Two fingers of a robot hand swivel, each on a shaft that an actuator turns from behind. Distances run forward from the actuator's mounting face.

- Actuator: output boss up to 2.4, then a Ø5 shaft with two flats, 3.4 across, ending at 10.9.
- Two ball bearings, 9 × 17 × 5, at 2.05 to 7.05 and 15.4 to 20.4.
- A slot in the housing, 4 mm wide and centred at 9.4, lets a key in from the side.
- Finger plate: hexagonal hole 7 across flats, from 20.4 to 25.7, held from the front by an M4 × 8 flanged screw.
- Peak torque 1.71 N m. A side pinch puts 57 N on the fingertip, at 147.7.
- The actuator must not carry the tilting load.
- Make 20 a year.

The side pinch governs. Just in front of the bearings it bends the shaft with 57 × 0.127 = 7.2 N m. If the hexagon took that alone, with the M4 thread inside it, it would see about 230 MPa. 42CrMo4 carries this without hardening the surface.

The shaft is turned from both ends. Two ground Ø9 journals take the bearings, and the Ø11.4 hub between them keeps their inner rings apart. The hexagon is 6.96 across flats and starts 0.2 mm behind the front ring's face, so the plate clamps on the ring and not on a step.

At the back, a flatted bore slips over the actuator's shaft, and both flats share the torque. An M3 set screw at 9.4, in line with the slot, takes up their play. The shaft's end stays 0.2 mm off the actuator's boss, so no thrust goes there. The M4 thread is 9 mm deep.

The part in FreeCAD (millimetres):

```python
"""Swivel shaft. z runs forward, and the actuator's mounting face is at z = -42.7."""

import FreeCAD as App
import Part
from FreeCAD import Vector
from math import atan2, cos, pi, sin, sqrt

SLIP = 0.04  # off a spigot that locates; on a seat that is bonded with retaining compound
END_PLAY = 0.2  # between faces that a set screw or pin keeps apart
LEAD = 0.3  # lead-in chamfer
THREAD_PITCH = {1.6: 0.35, 2: 0.4, 2.5: 0.45, 3: 0.5, 4: 0.7, 6: 1}
PLAY = 0.03  # on a hole that slips over a pin or shaft
TAB_BACK = -17
MP_PILOT = 17
MP_PILOT_HIGH = 2
MP_OUTPUT = 5
MP_SHOULDER = 2.4
MP_FLAT = 0.8  # depth of the shaft's two flats
HOUSING_BACK = -42.7
SWIVEL_BEARING, SWIVEL_FLOAT, SWIVEL_NOSE_Z = (9, MP_PILOT, 5), 0.05, -22.3
SWIVEL_SEATS = (HOUSING_BACK + MP_PILOT_HIGH + SWIVEL_FLOAT, SWIVEL_NOSE_Z - SWIVEL_BEARING[2])
SWIVEL_HEX = 7
SWIVEL_HUB, SWIVEL_SET, SWIVEL_THREAD = 11.4, -33.3, 9
SWIVEL_BORE_END = HOUSING_BACK + MP_SHOULDER + 9.2


def turned(points):
    points = [Vector(x, 0, z) for x, z in points]
    face = Part.Face(Part.makePolygon(points + points[:1]))
    return face.revolve(Vector(0, 0, 0), Vector(0, 0, 1), 360)


def d_section(d, flat, z=0.0):
    """A round with two flats across x."""
    r, x, rounded = d / 2, d / 2 - flat, d / 6
    # centre of the corner's fillet, which touches both the flat and the round
    cx = x - rounded
    cy = sqrt((r - rounded) ** 2 - cx ** 2)
    angle = atan2(cy, cx)
    on_flat = (x, cy)
    middle = (cx + rounded * cos(angle / 2), cy + rounded * sin(angle / 2))
    on_round = (r * cos(angle), r * sin(angle))

    def at(point, sx, sy):
        return Vector(sx * point[0], sy * point[1], z)

    return Part.Face(Part.Wire([
        Part.LineSegment(at(on_flat, 1, -1), at(on_flat, 1, 1)).toShape(),
        Part.Arc(at(on_flat, 1, 1), at(middle, 1, 1), at(on_round, 1, 1)).toShape(),
        Part.Arc(at(on_round, 1, 1), Vector(0, r, z), at(on_round, -1, 1)).toShape(),
        Part.Arc(at(on_round, -1, 1), at(middle, -1, 1), at(on_flat, -1, 1)).toShape(),
        Part.LineSegment(at(on_flat, -1, 1), at(on_flat, -1, -1)).toShape(),
        Part.Arc(at(on_flat, -1, -1), at(middle, -1, -1), at(on_round, -1, -1)).toShape(),
        Part.Arc(at(on_round, -1, -1), Vector(0, -r, z), at(on_round, 1, -1)).toShape(),
        Part.Arc(at(on_round, 1, -1), at(middle, 1, -1), at(on_flat, 1, -1)).toShape(),
    ]))


def d_bore(d, flat, mouth, end):
    """For an actuator's shaft. Both flats carry the torque, and a set screw on +x takes up their play"""
    bore = d_section(d + PLAY, flat, mouth).extrude(Vector(0, 0, end - mouth))
    lead = Part.makeCone(d / 2 + LEAD, d / 2 - flat, flat + LEAD, Vector(0, 0, mouth))
    return bore, lead


SWIVEL_SHAFT_END, SWIVEL_SHAFT_START, SWIVEL_HEX_START = TAB_BACK - 0.3, HOUSING_BACK + MP_SHOULDER + END_PLAY, SWIVEL_NOSE_Z - END_PLAY
SWIVEL_JOURNAL, SWIVEL_HUB_START = SWIVEL_BEARING[0] / 2, SWIVEL_SEATS[0] + SWIVEL_BEARING[2]
SWIVEL_SHAFT_OUTSIDE = [(3.3, SWIVEL_SHAFT_END), (SWIVEL_HEX / sqrt(3), SWIVEL_SHAFT_END - 0.7), (SWIVEL_HEX / sqrt(3), SWIVEL_HEX_START),
                        (SWIVEL_JOURNAL, SWIVEL_HEX_START - 0.5), (SWIVEL_JOURNAL, SWIVEL_SEATS[1]),
                        (SWIVEL_HUB / 2, SWIVEL_SEATS[1]), (SWIVEL_HUB / 2, SWIVEL_HUB_START), (SWIVEL_JOURNAL, SWIVEL_HUB_START),
                        (SWIVEL_JOURNAL, SWIVEL_SHAFT_START + LEAD), (SWIVEL_JOURNAL - LEAD, SWIVEL_SHAFT_START)]


def make_swivel_shaft():
    part = turned([(0, SWIVEL_SHAFT_END), *SWIVEL_SHAFT_OUTSIDE, (0, SWIVEL_SHAFT_START)])

    # hexagon, with corners on x
    corner = (SWIVEL_HEX - SLIP) / sqrt(3)
    points = [Vector(corner * cos(i * pi / 3), corner * sin(i * pi / 3), SWIVEL_HEX_START) for i in range(6)]
    height = SWIVEL_SHAFT_END - SWIVEL_HEX_START
    hexagon = Part.Face(Part.makePolygon(points + points[:1])).extrude(Vector(0, 0, height))
    part = part.cut(Part.makeCylinder(SWIVEL_HUB, height, Vector(0, 0, SWIVEL_HEX_START)).cut(hexagon))

    for tool in d_bore(MP_OUTPUT, MP_FLAT, SWIVEL_SHAFT_START, SWIVEL_BORE_END):
        part = part.cut(tool)

    # thread from the front, and its tap drill through to the bore
    part = part.cut(Part.makeCylinder(4 / 2, SWIVEL_THREAD, Vector(0, 0, SWIVEL_SHAFT_END - SWIVEL_THREAD)))
    part = part.cut(Part.makeCylinder((4 - THREAD_PITCH[4]) / 2, SWIVEL_SHAFT_END - SWIVEL_SHAFT_START,
                                      Vector(0, 0, SWIVEL_SHAFT_START)))

    # set screw
    part = part.cut(Part.makeCylinder(3 / 2, SWIVEL_HUB, Vector(0, 0, SWIVEL_SET), Vector(1, 0, 0)))
    return part.removeSplitter()


result = make_swivel_shaft()
Part.show(result)
```
